- Foot of a gas flow controller: takes gas in and out, and keeps supply and metered gas in separate channels.
- Datum: centre of the underside, z up, flow toward −x. Housing above: 109 × 24. A plate closes the top at z 18.5.
- Port cartridges: axis y 2.5, z 9.7, entering 16.2 from each end, a 0.3 screen behind; diameter 15.4, then an O-ring for a 14.4 bore. A U clip of flat wire, 1.8 wide and 0.7 thick, 3.2 in, slides in from −y.
- Plate: 2.2 screws at x ±12, ±32, y ±7.3; 2 mm dowels at x ±47.3, y −7. Supply leaves at x 28.1 and −2.1, returns at −11.3.
- Foil pack, 15 × 5.7 × 15.95 high, at x −25; diffuser, 1 × 6 × 15.9, at −14.2.
- M3 bracket screws: (−25, 7.5), (25, −6.5).
- Side cover (−y): M3 at x −6.7, z 7.4; pegs at x ±47.5, z 11.
- 7 bar, burst 21; dry gas; 20,000 yearly.

Two long channels, two stepped bores and many screw points, 20,000 times a year, call for an injection moulding. PA6-GF30 is stiff and strong enough.

The channels are 5 mm wide and 15.2 deep, with a 3.6 mm partition between the return and the nearer supply outlet. Walls beside them are 2.5 mm, and the rest is cored from below and from the side, leaving 4.4 mm ribs at the plate screws. The largest wall panel is 12.5 × 19.6 mm; at 21 bar it sees about 0.46 × 2.1 × (12.5 / 2.5)² = 24 MPa.

The pack sits in a sunk pocket between four crush ribs 5.62 mm apart, which grip its 5.7 mm. The port bore tapers from 15.7 to 15.5 mm, then cones down to a straight 14.4 mm seal bore, so the O-ring is squeezed only at the end of its travel. Clip slots cross the bore and open on both sides, so a clip can be pushed out. Bracket and cover screws get 4 mm holes for brass inserts.

CAD program (CadQuery, mm):

```python
"""Flow base."""

import cadquery as cq

LENGTH = 109
WIDTH = 24
CORNER = 1
END, SIDE = LENGTH / 2, WIDTH / 2
BASE_TOP = 18.5
PLATE_TOP = 22.7
WALL = 2.5
DRAFT = 0.5
PILOT_D = 1.8
LONG_SCREW = 9.5
SKIRT_X = 49.8
PORT_Y = 2.5
PORT_Z = 9.7
PASSAGE_D = 7
CARTRIDGE_D = 15.4
SEAL_BORE = 14.4
STEP = 10.4
NOSE = 16.2
PASSAGE_END = 18.7
CLIP_AT = 3.2
CLIP_W = 1.8
SLOT_W, SLOT_H, BRIDGE_H, NOTCH_W, SCREEN_T = 3.1, 15.8, 9.4, 5.2, 0.3
CHANNEL_W, CHANNEL_FLOOR, CHANNEL_END, PARTITION = 5, 3.3, 37.1, (-8.4, -4.8)
DIFFUSER_X = -14.2
DIFFUSER_T = 1
PACK_X = -25
PACK_H = BASE_TOP - WALL - 0.05
PACK_POCKET = 6.4
LEAVES = 19
LEAF_L = 15
LEAF_PITCH = 0.3
DOWEL_D, DOWELS = 2, [(-47.3, -7), (47.3, -7)]
MOUNT_L, MOUNTS = 6, [(-25, 7.5), (25, -6.5)]  # two M3 inserts in the underside, 50 along and 14 across
SCREWS_X, SCREWS_Y, SCREW_SEAT, RIB = (-32, -12, 12, 32), 7.3, 20.7, 4.4
CORED_Y, CORED_CORNERS = -7, ((-10.2, -4.4), (8.4, 10.4))  # pockets beside and under the cartridges
PLATE_SCREWS = [(x, s * SCREWS_Y) for x in SCREWS_X for s in (-1, 1)]
COVER_Z, COVER_T, COVER_SCREW = 3.4, 2, (-6.7, 7.4)
COVER_Y = -SIDE + COVER_T
PEG_D, PEG_X, PEG_Z, INSERT_D = 2, 47.5, 11, 4
COVER_PEGS = [(s * PEG_X, PEG_Z) for s in (-1, 1)]
VALVE_X = 13
VALVE_W = 62.4


def across(axis, at):
    plane = {"x": "YZ", "y": "XZ", "z": "XY"}[axis]
    return cq.Workplane(plane).workplane(offset=-at if axis == "y" else at)


def span(middle, size):
    return middle - size / 2, middle + size / 2


def draw(outline, axis, start, end, draft=DRAFT):
    """Extrudes an outline along an axis; it narrows from start to end."""
    amount = start - end if axis == "y" else end - start
    return outline.extrude(amount, taper=draft)


def block(axis, start, end, u, v, r=0, draft=DRAFT):
    """A rectangular pad or pocket between the limits u and v."""
    outline = (
        across(axis, start)
        .center(sum(u) / 2, sum(v) / 2)
        .rect(abs(u[1] - u[0]) - 2 * r, abs(v[1] - v[0]) - 2 * r)
    )
    if r:
        outline = outline.offset2D(r)
    return draw(outline, axis, start, end, draft)


def rounds(axis, start, end, centres, d, draft=DRAFT):
    """Round bosses or bores."""
    return draw(across(axis, start).pushPoints(centres).circle(d / 2), axis, start, end, draft)


def holes(axis, start, end, centres, d):
    return rounds(axis, start, end, centres, d, 0)


def port_bore(s):
    """The bore of the inlet (1) or the outlet (-1), from a profile of (radius, depth)."""
    return (
        cq.Workplane("XY", origin=(s * END, PORT_Y, PORT_Z))
        .polyline([(-s * depth, radius) for radius, depth in PORT_BORE])
        .close()
        .revolve(360, (0, 0, 0), (1, 0, 0))
    )


PORT_BORE = [(0, 0), (CARTRIDGE_D / 2 + 0.15, 0), (CARTRIDGE_D / 2 + 0.05, STEP), (SEAL_BORE / 2, STEP + 1.6),
             (SEAL_BORE / 2, NOSE + SCREEN_T), (PASSAGE_D / 2 + 0.05, NOSE + SCREEN_T),
             (PASSAGE_D / 2, PASSAGE_END), (0, PASSAGE_END)]

base = block("z", 0, BASE_TOP, span(0, LENGTH), span(0, WIDTH), r=CORNER, draft=0)
base = base.faces("<Z").edges().chamfer(0.4)

# Dished oval with the flow arrow
dish = (
    cq.Workplane("XZ", origin=(VALVE_X, SIDE, PORT_Z))
    .slot2D(VALVE_W, 9)
    .workplane(offset=0.5)
    .slot2D(VALVE_W - 1.6, 9 - 1.6)
    .loft()
)
half = [(2.2, 0.5), (-7.9, 0.5), (-6.3, 2.5), (-7.8, 2.5)]
arrow = (
    cq.Workplane("XZ", origin=(0, SIDE - 0.5, PORT_Z))
    .polyline([*half, (-10.1, 0), *[(x, -z) for x, z in half[::-1]]])
    .close()
    .extrude(-0.35)
)
base = base.cut(dish).union(arrow)

# Seat of the side cover
base = base.cut(block("y", -SIDE, COVER_Y, span(0, 2 * SKIRT_X), (COVER_Z, PLATE_TOP)))

# Coring from the side and from below, between the screw ribs
deck, flank = BASE_TOP - WALL, CHANNEL_W / 2 + WALL
last_rib, bore_end = SCREWS_X[-1] + RIB / 2, END - NOSE - SCREEN_T
for left, right in zip(SCREWS_X, SCREWS_X[1:]):
    bay, wall = (left + RIB / 2, right - RIB / 2), PACK_POCKET / 2 + WALL if left < PACK_X else flank
    base = base.cut(block("y", COVER_Y, -wall, bay, (COVER_Z + 0.1, deck), 0.8))
    base = base.cut(block("z", 0, deck, bay, (wall, SIDE - WALL), 0.8))

# Bosses for the mounting inserts
base = (
    base
    .union(block("z", 0, deck, span(MOUNTS[0][0], 2 * INSERT_D), (CHANNEL_W / 2, SIDE - 1), draft=-DRAFT))
    .union(block("y", -CHANNEL_W / 2, COVER_Y, span(MOUNTS[1][0], 2 * INSERT_D), (WALL, MOUNT_L + 3.5)))
    .cut(holes("z", 0, MOUNT_L + 1.5, MOUNTS, INSERT_D))
    .cut(rounds("z", MOUNT_L, deck - 1, MOUNTS[:1], INSERT_D - 0.5))
    .cut(rounds("z", 0, SCREW_SEAT - LONG_SCREW - 3, PLATE_SCREWS, 2.2))
    .union(rounds("y", -flank, COVER_Y, [COVER_SCREW], 2 * INSERT_D + 0.2))
)

for s in (-1, 1):
    base = (
        base
        .cut(block("y", COVER_Y, CORED_Y, (s * last_rib, s * (PEG_X - RIB / 2)), (COVER_Z + 0.1, deck), 0.8))
        .cut(block("y", CORED_Y, -flank, (s * (last_rib + 0.2), s * (bore_end - 1)), (COVER_Z + 0.6, deck - 0.5)))
        .cut(block("z", 0, deck - 1, (s * last_rib, s * (bore_end - 1)), (PORT_Y + PASSAGE_D / 2 + 1.1, SIDE - 2.2)))
    )
    for y in CORED_CORNERS:
        base = base.cut(block("z", 0, COVER_Z - 1.2, (s * (bore_end + 0.5), s * PEG_X), y, 0.5))
    # Cartridge bore, with its notch and the clip's slot
    x = s * (END - CLIP_AT)
    low, high = span(PORT_Z, SLOT_H)
    base = (
        base
        .cut(port_bore(s))
        .cut(block("x", s * END, x, span(PORT_Y, NOTCH_W), (PORT_Z, high + 0.05), draft=0))
        .cut(block("y", -SIDE, -SIDE + 3, span(x, SLOT_W), (low - 0.1, PLATE_TOP)))
        .cut(block("y", -SIDE + 3, PORT_Y, span(x, CLIP_W + 0.3), (low - 0.07, high + 0.07)))
        .cut(block("y", SIDE, SIDE - 0.4, span(x, SLOT_W), (low, high), draft=0))
    )
    for z in ((low, PORT_Z - BRIDGE_H / 2), (PORT_Z + BRIDGE_H / 2, high)):
        base = base.cut(block("y", SIDE, PORT_Y, span(x, CLIP_W + 0.7), z))

# Supply channel; metering channel with sunk pockets for the diffuser and the pack, which crush ribs hold together
for x in ((PARTITION[1], CHANNEL_END), (-CHANNEL_END, PARTITION[0])):
    base = base.cut(block("z", BASE_TOP, CHANNEL_FLOOR, x, span(0, CHANNEL_W), 0.8))
for x in (span(DIFFUSER_X, DIFFUSER_T + 0.4), span(PACK_X, LEAF_L + 0.4)):
    base = base.cut(block("z", BASE_TOP, WALL, x, span(0, PACK_POCKET)))
crush_ribs = (
    cq.Workplane("XY", origin=(PACK_X, 0, WALL))
    .rarray(LEAF_L - 5, LEAVES * LEAF_PITCH + 1.12, 2, 2)
    .circle(0.6)
    .extrude(PACK_H)
)
base = (
    base
    .union(crush_ribs)
    .cut(holes("z", BASE_TOP, BASE_TOP - WALL, DOWELS, DOWEL_D + 0.15))
    .cut(rounds("z", BASE_TOP, SCREW_SEAT - LONG_SCREW - 0.8, PLATE_SCREWS, PILOT_D + 0.05))
    .cut(holes("y", COVER_Y, -flank, [COVER_SCREW], INSERT_D))
    .cut(holes("y", COVER_Y, COVER_Y + 3, COVER_PEGS, PEG_D))
)

result = base
```
